A small circuit board behind the front panel of a rack case carries its USB ports, buttons and lamps. Datum: the board's middle, seen from the panel; mm.

- Room: 80 wide, 38 high. M2.5 standoffs on the panel hold the board; their centres must stay 6 from any panel opening. They also earth the USB shell.
- Stacked USB socket, 14.5 × 15.6, in an opening 0.4 larger all round. Pins at x ±1, ±3.5, y 2.6 and −5.9 from its centre; shell legs 1.2 square at x ±6.6, y −2 and 6.
- Two 3 mm lamps, pins 2.54 apart.
- Two switches, pins on 6.5 × 4.5, under 6.4 panel holes; caps 7.2 across must not touch.
- One angled 2 × 9 header, 2.54 pitch, its plug leaving sideways. Other pins are 0.64 square.
- 5 V, 0.5 A for each port. Plugging pushes on the socket. 3,000 a year.

All parts have through-hole pins, which resist plugging and pressing better than surface pads. FR4 1.6 mm thick is the ordinary choice, and 52 × 32 holds everything with room to spare.

The socket sits at one end, at x = 12.5, and the header at the other, so its plug leaves over the short edge. Lamps and switches stand between them in two columns, each pair 8 mm apart. That leaves 0.8 mm between the 7.2 mm caps.

The two screw holes, 2.7 mm for M2.5, lie diagonally at (22.7, −12.7) and (−13.8, 12.7). One is close to the socket, where plugs push hardest. Both keep just over 6 mm from the nearest panel opening.

Pin holes are 1.0 mm for pins 0.9 across the corners, and the shell legs get 2.3. Corners are rounded by 1 mm.

CAD program (CadQuery, mm):

```python
"""Front board."""

import cadquery as cq

PCB = (52, 32)
PCB_T = 1.6
PCB_CORNER = 1
PCB_HOLE = 2.7
PCB_SCREWS = [(22.7, -12.7), (-13.8, 12.7)]  # the clinch standoffs keep 6 from the panel's openings, and earth the USB shell
PITCH = 2.54
PIN_HOLE = 1
USB_AT = (12.5, 1)
USB_PINS = [(x, y) for y in (2.6, -5.9) for x in (-3.5, -1, 1, 3.5)]
USB_LEGS, USB_LEG_HOLE = [(x, y) for x in (-6.6, 6.6) for y in (-2, 6)], 2.3
LAMPS = [(0, 4), (0, -4)]
SWITCHES = [(-10, 4), (-10, -4)]
SWITCH_PINS = (6.5, 4.5)
HEADER_X = -19.3
HEADER_ROWS = 9


def grid(dx, dy, nx, ny, at=(0, 0)):
    return [(at[0] + (i - (nx - 1) / 2) * dx, at[1] + (j - (ny - 1) / 2) * dy) for j in range(ny) for i in range(nx)]


HEADER_PINS = grid(PITCH, PITCH, 2, HEADER_ROWS, (-PITCH / 2, 0))
LAMP_PINS = grid(0, PITCH, 1, 2)

parts = [([USB_AT], USB_PINS, PIN_HOLE), ([USB_AT], USB_LEGS, USB_LEG_HOLE), (LAMPS, LAMP_PINS, PIN_HOLE),
         (SWITCHES, grid(*SWITCH_PINS, 2, 2), PIN_HOLE), ([(HEADER_X, 0)], HEADER_PINS, PIN_HOLE)]

board = (
    cq.Workplane("XY")
    .box(*PCB, PCB_T, centered=(True, True, False))
    .edges("|Z")
    .fillet(PCB_CORNER)
    .faces(">Z")
    .workplane(origin=(0, 0, 0))
    .pushPoints(PCB_SCREWS)
    .hole(PCB_HOLE)
)
for places, pins, d in parts:
    points = [(x + px, y + py) for x, y in places for px, py in pins]
    board = board.faces(">Z").workplane(origin=(0, 0, 0)).pushPoints(points).hole(d)

result = board
```
